Please design the stand of a hand bending machine. It carries a fixed tool plate, and an arm that turns under that plate. Heights are from the bench, radii from the pivot.

- Bench: three M8 bolts from below, equally spaced on a 112 mm circle.
- Top: flat, at 86 mm. The plate's 54.8 mm hub sits there on 2.1 mm of shims. Two M8 x 35 screws from below, 16 mm either side of the pivot, need 8 mm of thread in the hub. Two 8 x 24 mm dowels stand 14 mm deep, 16 mm out, square to the screws.
- The arm's ring slides on the top between 61 and 72 mm diameter.
- Two stops 6 mm thick are held by M6 x 40 bolts and nuts on a 139.7 mm circle. The one that sets the bend is adjustable by 4.9 degrees either way; the return stop is a plain collar.
- The handle sweeps outside 87 mm radius.

The hand pulls 160 N at 169 mm height. Scale falls everywhere. One person carries the machine. We need 300 a year.

The shape is a wide table on a narrower neck and a broad foot, which suits a sand casting in grey iron. The mould parts through the axis, so the flange faces have 2.5 degrees of draft. One core hollows the neck to about 62 mm. It saves about 1.4 kg and lets a socket reach the plate screws, whose seats lie at 61.5 mm, leaving 8.4 mm of thread in the hub.

The table is 170 mm across, clear of the handle, and 26 mm thick, so an M6 x 40 bolt still passes right through its nut. Its underside is faced flat outside 110 mm for those nuts. Forty holes give 9 degree steps, which the bend stop's 9.8 degree adjustment covers. The return stop keeps to the steps.

The hexagonal foot is 117 mm across flats, with the M8 threads in three corners, 20 mm deep. The pull lifts a bolt by about 160 x 169/84 = 320 N, which is little for M8. The dowel holes are blind, so the dowels cannot drop through. A middle hole lets scale fall out.

CAD program (FreeCAD, mm):

```python
"""Base."""

import FreeCAD as App
import Part
from FreeCAD import Vector
from math import cos, radians, sin, tan

DRAFT, CORNER_R = 1.5, 4  # of the sand castings
TAP_DRILL = {6: 5, 8: 6.8, 10: 8.5}
CLEAR = {6: 6.6, 8: 9, 10: 10.5}
TABLE_D, TABLE_Z, TABLE_T, BEVEL_W, BEVEL_H = 170, 86, 26, 6.5, 1.2
STOP_CIRCLE, STOP_HOLES = 139.7, 40
STOP_PITCH = 360 / STOP_HOLES
FOOT = [(0, 117), (7, 117), (15, 113.5), (21, 115.5), (25.5, 116)]  # height, across flats
NECK_AF, NECK_Z, COLLAR_D, FLANGE_DRAFT = 80, 56, 110, 2.5
HOLLOW_D, HOLLOW_Z, SEAT_D, SEAT_Z = 62, 60, 20, 61.5  # cored hollow, and the screw seats in its roof
BENCH_CIRCLE, BENCH_TAP = 112, 20  # three M8 bolts come up through the bench into threads in the sole
KEY_R = 16
DOWEL_D = 8
DOWEL_IN = 14
DOWEL_PRESS = DOWEL_D - 0.02
DOWEL_FLOOR = DOWEL_IN + 1
SCREWS_AT = [Vector(KEY_R, 0, 0), Vector(-KEY_R, 0, 0)]
DOWELS_AT = [Vector(0, KEY_R, 0), Vector(0, -KEY_R, 0)]
LEAN = tan(radians(DRAFT))


def polar(radius, angle):
    return Vector(radius * cos(radians(angle)), radius * sin(radians(angle)), 0)


STOPS_AT = [polar(STOP_CIRCLE / 2, (i + 0.5) * STOP_PITCH) for i in range(STOP_HOLES)]
BENCH_AT = [polar(BENCH_CIRCLE / 2, angle) for angle in (60, 180, 300)]


def level(part, *heights):
    """The edges of a part that lie flat at the given heights."""
    return [
        e for e in part.Edges
        if any(all(abs(p.z - z) < 1e-3 for p in e.discretize(3)) for z in heights)
    ]


def hexagon(z, across):
    """Hexagon with rounded corners at height z."""
    corners = []
    for i in range(6):
        centre = polar((across / 2 - CORNER_R) / cos(radians(30)), 60 * i) + Vector(0, 0, z)
        corners.append([centre + polar(CORNER_R, 60 * i + turn) for turn in (-30, 0, 30)])
    edges = []
    for i in range(6):
        start, middle, end = corners[i]
        edges.append(Part.LineSegment(corners[i - 1][2], start).toShape())
        edges.append(Part.Arc(start, middle, end).toShape())
    return Part.Wire(edges)


def base_casting(stock=0):
    """Hexagonal foot, neck and the block of the table; it is parted through two corners."""
    slope = tan(radians(FLANGE_DRAFT)) / 2
    foot_z, foot_af = FOOT[-1]
    root_z = foot_z + (foot_af - NECK_AF) * slope
    wide = TABLE_D + 12
    column = [FOOT[-1], (root_z, NECK_AF), (NECK_Z, NECK_AF), (NECK_Z + (wide - NECK_AF) * slope, wide), (TABLE_Z + stock, wide)]
    foot = Part.makeLoft([hexagon(z, across) for z, across in FOOT], True, False, False, 8)
    neck = Part.makeLoft([hexagon(z, across) for z, across in column], True, True)
    casting = foot.fuse(neck)
    casting = casting.makeFillet(5, level(casting, root_z, NECK_Z))
    return casting.makeFillet(2, level(casting, foot_z))


def base_hollow():
    cone = Part.makeCone(HOLLOW_D / 2 + HOLLOW_Z * LEAN, HOLLOW_D / 2, HOLLOW_Z)
    return cone.makeFillet(CORNER_R, level(cone, HOLLOW_Z))


def holes(points, diameter, z, depth):
    """Cylinders that stand at the points, from height z up."""
    return [Part.makeCylinder(diameter / 2, depth, p + Vector(0, 0, z)) for p in points]


r, under = TABLE_D / 2, TABLE_Z - TABLE_T
profile = [(0, 0), (r, 0), (r, under - 15), (COLLAR_D / 2, under - 15), (COLLAR_D / 2, under), (r, under),
           (r, TABLE_Z - BEVEL_H), (r - BEVEL_W, TABLE_Z), (0, TABLE_Z), (0, 0)]
turned = Part.Face(Part.makePolygon([Vector(x, 0, z) for x, z in profile]))
turned = turned.revolve(Vector(0, 0, 0), Vector(0, 0, 1), 360)

base = base_casting().common(turned).cut(base_hollow())
base = base.cut(holes(STOPS_AT, CLEAR[6], under, TABLE_T))
base = base.cut(holes([Vector(0, 0, 0), *SCREWS_AT], CLEAR[8], 0, TABLE_Z))  # scale falls out through the middle one
base = base.cut(holes(DOWELS_AT, DOWEL_PRESS, TABLE_Z - DOWEL_FLOOR, DOWEL_FLOOR))
base = base.cut(holes(SCREWS_AT, SEAT_D, 0, SEAT_Z))
base = base.cut(holes(BENCH_AT, TAP_DRILL[8], 0, FOOT[-1][0] + 5))
base = base.cut(holes(BENCH_AT, 8, 0, BENCH_TAP))  # M8

result = base
Part.show(result)
```
